- Job: carries gas from a demountable 1/4 in face-seal joint into a welded 1/8 in tube.
- Datum: first contact with the gasket; depths run towards the tube, 50 mm at most.
- Gasket: soft nickel or steel, 11.9 x 5.6 x 0.7 mm, sealed on a 7.85 mm circle and indented up to 0.09 mm. Replaced at each opening; this part stays.
- Retainer: clips over 11.4 mm diameter near the gasket.
- Nut: 12.8 mm inside, 9.1 mm rear hole. Fitted from the tube end, turns freely, pushes at depth 4.8 mm with up to 9 kN.
- Tube: stainless, 3.175 mm outside, 2.16 mm bore, within 0.1 mm of the axis before automatic welding without filler wire.
- Weld-head collets: 3.18 ± 0.05 mm, 16 mm plain length.
- Gas: nitrogen, argon, hydrogen, silane; 300 bar cold, 150 bar at 450 °C; Ra 0.2 µm, no pockets.
- Quantity: 10,000 a year.

The nut's push sets the material state. The shoulder behind the 12.65 mm flange has 49 mm² under the nut, so 9 kN gives 184 MPa, more than annealed 316L bears. I turn the part from cold-drawn 316L with a yield of 450 MPa, which also keeps the sealing bead harder than its gasket.

The bead has a 0.8 mm radius. At 0.09 mm of indentation the gasket touches 27 degrees to each side, clear of the flanks. Bead and shoulder are cut in one chucking so that they run true.

The 8.9 mm shank guides the nut with 0.2 mm of play. Behind it, a 3.18 mm stub gives the collets 18.4 mm of plain length. A collar with a socket 0.5 mm deep centres the tube and melts in as filler.

Inside, a 4.6 mm bore ends in a milled ball, which leaves no square corner for gas. A 2.1 mm bore continues to the tube, close to its 2.16 mm. Electropolishing finishes the passage.

The part in CadQuery (millimetres):

```python
"""Gland."""

from math import sqrt
import cadquery as cq

LENGTH = 43.7
BEAD_D = 7.85
BEAD_R = 0.8
BEAD_HEIGHT = 0.8
NOSE_D = 11.4
FLANGE_D = 12.65
FLANGE_WIDTH = 1.5
FLANGE_CHAMFER = 0.2
HEAD_LENGTH = 4.8
SHOULDER_CHAMFER = 0.3
SHANK_D = 8.9
SHANK_LENGTH = 18.9
SHANK_CONE = 0.3
EDGE_BREAK = 0.1  # on the nose and the shank's end
ROOT_R = 0.2  # inside corners keep the tool's nose radius
SHOULDER_R = 0.1  # runs out within the nut's bore, so that the nut seats flat
STUB_D = 3.18
COLLAR_D = 3.9
COLLAR_LENGTH = 0.7
SOCKET_D = 3.25
SOCKET_DEPTH = 0.5
BORE_D = 4.6
BORE_DEPTH = 21.0  # to the pole of its ball end
BALL_D = 4.5  # under the bore, so that the ball cutter's shank clears the reamed wall
STUB_BORE_D = 2.1
BEAD_APEX = BEAD_R * (sqrt(2) - 1)
BEAD_FOOT_D = BEAD_D + 2 * (BEAD_APEX + BEAD_HEIGHT)
CONE_DEPTH = (BEAD_D - BORE_D) / 2 - BEAD_APEX
NOSE_END = HEAD_LENGTH - FLANGE_WIDTH
SHANK_END = HEAD_LENGTH + SHANK_LENGTH
STUB_ROOT = SHANK_END + SHANK_CONE
COLLAR_BACK = LENGTH - COLLAR_LENGTH
STUB_END = COLLAR_BACK - (COLLAR_D - STUB_D) / 2
BALL_CENTRE = BORE_DEPTH - BALL_D / 2
BORE_END = BALL_CENTRE - (BORE_D - BALL_D) / 2

# Bead, nose, flange, shank, stub and weld collar
points = [
    (0, -CONE_DEPTH),
    (BORE_D / 2, -CONE_DEPTH),
    crest := (BEAD_D / 2, BEAD_APEX),
    bead_foot := (BEAD_FOOT_D / 2, -BEAD_HEIGHT),
    nose_edge := (NOSE_D / 2, -BEAD_HEIGHT),
    nose_root := (NOSE_D / 2, -NOSE_END),
    flange_edge := (FLANGE_D / 2, -NOSE_END),
    shoulder_edge := (FLANGE_D / 2, -HEAD_LENGTH),
    shank_root := (SHANK_D / 2, -HEAD_LENGTH),
    shank_edge := (SHANK_D / 2, -SHANK_END),
    stub_root := (STUB_D / 2, -STUB_ROOT),
    collar_root := (STUB_D / 2, -STUB_END),
    (COLLAR_D / 2, -COLLAR_BACK),
    (COLLAR_D / 2, -LENGTH),
    (0, -LENGTH),
    (0, -CONE_DEPTH),
]
corner = cq.selectors.NearestToPointSelector

outline = (
    cq.Sketch()
    .polygon(points)
    .vertices(corner(crest))
    .fillet(BEAD_R)
    .reset()
    .vertices(corner(bead_foot) + corner(nose_root) + corner(stub_root) + corner(collar_root))
    .fillet(ROOT_R)
    .reset()
    .vertices(corner(shank_root))
    .fillet(SHOULDER_R)
    .reset()
    .vertices(corner(nose_edge) + corner(shank_edge))
    .chamfer(EDGE_BREAK)
    .reset()
    .vertices(corner(flange_edge))
    .chamfer(FLANGE_CHAMFER)
    .reset()
    .vertices(corner(shoulder_edge))
    .chamfer(SHOULDER_CHAMFER)
    .reset()
)
gland = cq.Workplane("XZ").placeSketch(outline).revolve(360, (0, 0, 0), (0, 1, 0))

# Large bore: the reamer's 45 degree lead runs into a ball end that leaves no pocket for gas
bore = (
    cq.Workplane("XZ")
    .moveTo(0, -BORE_DEPTH)
    .lineTo(0, 0)
    .lineTo(BORE_D / 2, 0)
    .lineTo(BORE_D / 2, -BORE_END)
    .lineTo(BALL_D / 2, -BALL_CENTRE)
    .threePointArc(
        (BALL_D / 2 / sqrt(2), -BALL_CENTRE - BALL_D / 2 / sqrt(2)),
        (0, -BORE_DEPTH),
    )
    .close()
    .revolve(360, (0, 0, 0), (0, 1, 0))
)
gland = gland.cut(bore)

# Stub bore and tube socket
gland = gland.faces("<Z").workplane(origin=(0, 0, -LENGTH)).cboreHole(STUB_BORE_D, SOCKET_D, SOCKET_DEPTH)

result = gland
```
